Inside a pipette's volume setting, this part turns with a ten-digit dial, 36° a digit, and places a follower at ten heights 0.2037 mm apart, each worth 1 µL. The dial can stand 4° off its click without changing the height, and must not turn past its first or last digit. The dial drives it through a ring 3.2 mm high, with a 13.5 mm bore and two opposite keyways 1.9 mm wide that reach 7.6 mm from the axis. Counted from the ring's underside, the part's upper face is moved between 3.5 and 13.7 mm by the setting above. It runs on a 6 mm steel tube. The follower has a nose 11.4 mm high over a 12.2 mm plate, with a 14° wide land between 3.5 and 5.3 mm from the axis. From 0.4 mm below the land the nose is 21.4° wide, and a little wider toward the plate. Round the tube the follower has a hub, 8.1 mm across at its end, which is 0.8 mm below the land. The follower presses up with about 6 N when the pipette is set to 50 µL and 10 N at 5 µL, and with a blow when the plunger is let go. 5,000 a year, greased.

Ten level heights on a turning part make a staircase. I put it under the floor of a cup, so that the follower's nose works inside and the cup's outside is free to slide in the dial.

Each tread is level over 26°. The nose's land covers 14°, which leaves 6° either side against the 4° asked. Ramps with a slope of about 14° join the treads, and a post after the last one stops the nose at both ends.

The cup is 12.6 mm long. At its highest position 2.1 mm of it is still in the dial's ring, and it ends at least 0.3 mm clear of the follower's plate. Two outside keys, 1.6 mm wide, run its full length. The 1.5 mm floor has a 6.16 mm bore on the tube.

PPS with 40% glass shrinks little and resists creep. The treads start 4.2 mm from the axis, clear of the follower's hub, and meet 1.2 mm² of the land; 10 N on 1.2 mm² is 8 MPa. It is a precision moulding with all the treads cut in one mould half, so a mismatch between the halves cannot change the steps.

The part in CadQuery (millimetres):

```python
"""Units cam."""

import math
import cadquery as cq

DRAFT = 0.6
PISTON_D = 2.5  # ground stainless steel
MM_PER_UL = 4 / (math.pi * PISTON_D**2)
CLICK = 36
TREAD = 26
DIAL_BORE_R, CAM_R, CAM_BORE_R, HUB_R, CAM_L, CAM_FLOOR = 7.7, 6.6, 5.55, 4.1, 12.6, 1.5
NOSE_ANGLE = 22
TUBE_D = 6


def revolved(*outline):
    """A body of revolution about Z from (radius, z) corners."""
    return cq.Workplane("XZ").polyline(outline).close().revolve(360, (0, 0, 0), (0, 1, 0))


def section(angle, drop, lean):
    """A radial section of the staircase, leaned about its radius and turned to its angle."""
    corners = [(3, 0, 0.5), (8, 0, 0.5), (8, 0, -drop), (3, 0, -drop)]
    wire = cq.Wire.makePolygon([cq.Vector(*p) for p in corners], close=True)
    return wire.rotate(cq.Vector(0, 0, 0), cq.Vector(1, 0, 0), lean).rotate(cq.Vector(0, 0, 0), cq.Vector(0, 0, 1), angle)


def staircase(digits, click, tread, rise):
    """Level treads under z = 0, the highest digit on +X, joined by ramps and ended by a stop post."""
    last, post_half = (digits - 1) * click, (360 - (digits - 1) * click - NOSE_ANGLE) / 2
    stations = [(k * click + side * tread / 2, k * rise, 0) for k in range(digits) for side in (-1, 1)]
    stations[0], stations[-1] = (-NOSE_ANGLE / 2, 0, 0), (last + NOSE_ANGLE / 2, (digits - 1) * rise, 0)
    stop = [(last + NOSE_ANGLE / 2 + post_half * k, (digits - 1) * rise + 1, lean) for k, lean in enumerate((0, 0, -DRAFT))]
    steps, post = [cq.Solid.makeLoft([section(*s) for s in run], True) for run in (stations, stop)]
    ring = revolved((HUB_R + 0.12, 1), (CAM_BORE_R + 0.4, 1), (CAM_BORE_R + 0.4, -12), (HUB_R + 0.25, -12))
    return cq.Workplane(obj=steps).union(cq.Workplane(obj=post)).intersect(ring)


def cup(length):
    """A cam's body under z = 0: a floor that runs on the frame tube, and a wall."""
    return revolved((TUBE_D / 2 + 0.08, 0), (CAM_R - 0.06, 0), (CAM_R + 0.06, -length), (CAM_BORE_R + 0.06, -length), (CAM_BORE_R - 0.06, -CAM_FLOOR), (TUBE_D / 2 + 0.08, -CAM_FLOOR))


microlitres = 1

stairs = (
    staircase(10, CLICK, TREAD, microlitres * MM_PER_UL)
    .rotate((0, 0, 0), (0, 0, 1), -9 * CLICK)
    .translate((0, 0, -CAM_FLOOR))
)

# keys that slide in the dial
keys = (
    cq.Workplane("XY", origin=(0, 0, -CAM_L))
    .rarray(2 * (DIAL_BORE_R - 1.05), 1, 2, 1)
    .rect(1.6, 1.6)
    .extrude(CAM_L, taper=0.5)
)

result = cup(CAM_L).union(stairs).union(keys)
```
